This bar closes the front of a measuring machine's rectangular frame. Datum: middle of its underside; x right, y rear, z up, in mm.

- The frame's outside is at x ±300 and y −25. Side members, 50 wide, centred on x ±275, cross it above z = 16. Each corner has M6 screws at (±261, −14) and (±289, 14), and 5 mm dowels at (±261, 14) and (±289, −14).
- An 8 mm glass lies with its top at z = 38 and its front edge at y = −9, against 1 mm pads. M5 x 10 levelling screws at (±150, 0) are turned from below.
- M12 foot studs at (±275, 0), up to 230 N each.
- A bearing block hangs below on M6 screws put in from above at (±16, −2) and (±16, 16); up to 600 N along y, when the drive is forced against its stop.
- A lamp tray hangs on M4 screws at x ±70 and ±200, y 17.5. The lamp begins at y = 45.
- 40 a year, dry room.

The bar has to line up feet, glass and screw drive, so all their seats are milled into one piece of 6061-T6, then anodised. Holes are made from below; laps, ledge and counterbores from above.

It is 50 mm wide, like the side members, which gives square half-laps. The ends are 16 mm thick, and the foot's M12 thread uses all of it. Between the laps the bar's front edge has the full 38 mm.

A ledge at z = 30 starts at y = −10: 8 mm for the glass, and 1 mm in front of it for the pads. The bearing block's screws are reached from this ledge. Their 6 mm heads sink into 6.5 mm counterbores, so the glass can lie over them.

Each levelling screw has 13 mm of thread under the ledge. Below that an 8 mm hole, 17 mm deep, lets the key in, so a 10 mm screw is enough.

The model, in build123d:

```python
"""Front member."""

from functools import cache
from build123d import *

UP = (0, 0, 1)
DOWN = (0, 0, -1)
RIGHT = (1, 0, 0)
HANGS = (Align.CENTER, Align.CENTER, Align.MAX)


def pm(size, about=0):
    return about - size, about + size


def grid(xs, ys, zs):
    """Every point that the given values make; a single number stands for itself."""
    xs, ys, zs = [v if isinstance(v, (tuple, list)) else [v] for v in (xs, ys, zs)]
    return [(x, y, z) for x in xs for y in ys for z in zs]


PITCH = {2: 0.4, 3: 0.5, 4: 0.7, 5: 0.8, 6: 1, 8: 1.25, 12: 1.75, 14: 2}
CORE = {2: 1.6, 3: 2.5, 4: 3.3, 5: 4.2, 6: 5, 12: 10.2, 14: 12}
CLEAR = {2: 2.2, 3: 3.4, 4: 4.5, 5: 5.5, 6: 6.6}
SINK_D = {3: 6.2, 4: 7.8, 5: 9.5, 6: 11}
SINK = {3: 3.4, 4: 4.4, 5: 5.5, 6: 6.5}
DOWEL = 5
FRAME_W = 600
FRAME_D = 650
FRAME_H = 38
MEMBER_W, LAP_H = 50, 16  # half-lap corners
SIDE_X, CROSS_Y = (FRAME_W - MEMBER_W) / 2, (FRAME_D - MEMBER_W) / 2
OPEN_X = FRAME_W / 2 - MEMBER_W
CORNER = 14  # screws and dowels from a lap's middle
SEAT_Y = 310
SEAT_H = 30
JACK_ROOM_D, JACK_ROOM_DEPTH = 8, 17  # for the glass's levelling screws
CROSS_JACKS = grid(pm(150), 0, 0)
TRAY_SCREW_X, TRAY_SCREW_Y = (-200, -70, 70, 200), 282.5
Y_BLOCK_HOLES = grid(pm(16), (23, 41), 0)  # from the frame's front face


def facing(points, face):
    """A place at each point, its z along the outward normal of the face."""
    return [Location(Plane(point, x_dir=UP if face[0] else RIGHT, z_dir=face)) for point in points]


def slab(x, y, z, mode=Mode.ADD):
    with Locations((sum(x) / 2, sum(y) / 2, sum(z) / 2)):
        Box(abs(x[1] - x[0]), abs(y[1] - y[0]), abs(z[1] - z[0]), mode=mode)


def drilled(points, face, d, depth, point=False):
    with Locations(*facing(points, face)):
        Cylinder(d / 2, depth, align=HANGS, mode=Mode.SUBTRACT)
        if point:
            with Locations((0, 0, -depth)):
                Cone(0, d / 2, 0.3 * d, align=HANGS, mode=Mode.SUBTRACT)


def tapped(points, face, m, depth, blind=True):
    drilled(points, face, m, depth)
    if blind:
        drilled(points, face, CORE[m], depth + 2 * PITCH[m], point=True)


def counterbored(points, face, m, thickness, sink=None):
    drilled(points, face, CLEAR[m], thickness)
    drilled(points, face, SINK_D[m], sink or SINK[m])


def cross_lap_holes(out, kind):
    return [(side * (SIDE_X + s * CORNER), -out * s * kind * CORNER, 0) for side in (-1, 1) for s in (-1, 1)]


def cross_member(out):
    """What the front (out -1) and rear (out 1) members share."""
    half = MEMBER_W / 2
    with BuildPart() as member:
        slab(pm(FRAME_W / 2), pm(half), (0, LAP_H))
        slab(pm(OPEN_X), pm(half), (0, FRAME_H))
        slab(pm(OPEN_X), (out * (SEAT_Y - CROSS_Y), -out * half), (SEAT_H, FRAME_H), Mode.SUBTRACT)
        drilled(cross_lap_holes(out, 1), DOWN, CLEAR[6], LAP_H)
        drilled(cross_lap_holes(out, -1), DOWN, DOWEL, LAP_H)
        tapped(CROSS_JACKS, DOWN, 5, SEAT_H, blind=False)
        drilled(CROSS_JACKS, DOWN, JACK_ROOM_D, JACK_ROOM_DEPTH)
        tapped(grid(TRAY_SCREW_X, out * (TRAY_SCREW_Y - CROSS_Y), 0), DOWN, 4, 9)
    return member.part


FRONT_BLOCK_SCREWS = [(x, y - MEMBER_W / 2, SEAT_H) for x, y, _ in Y_BLOCK_HOLES]


@cache
def make_front_member():
    with BuildPart() as member:
        add(cross_member(-1))
        tapped(grid(pm(SIDE_X), 0, 0), DOWN, 12, LAP_H, blind=False)
        counterbored(FRONT_BLOCK_SCREWS, UP, 6, SEAT_H)
    return member.part


result = make_front_member()
```
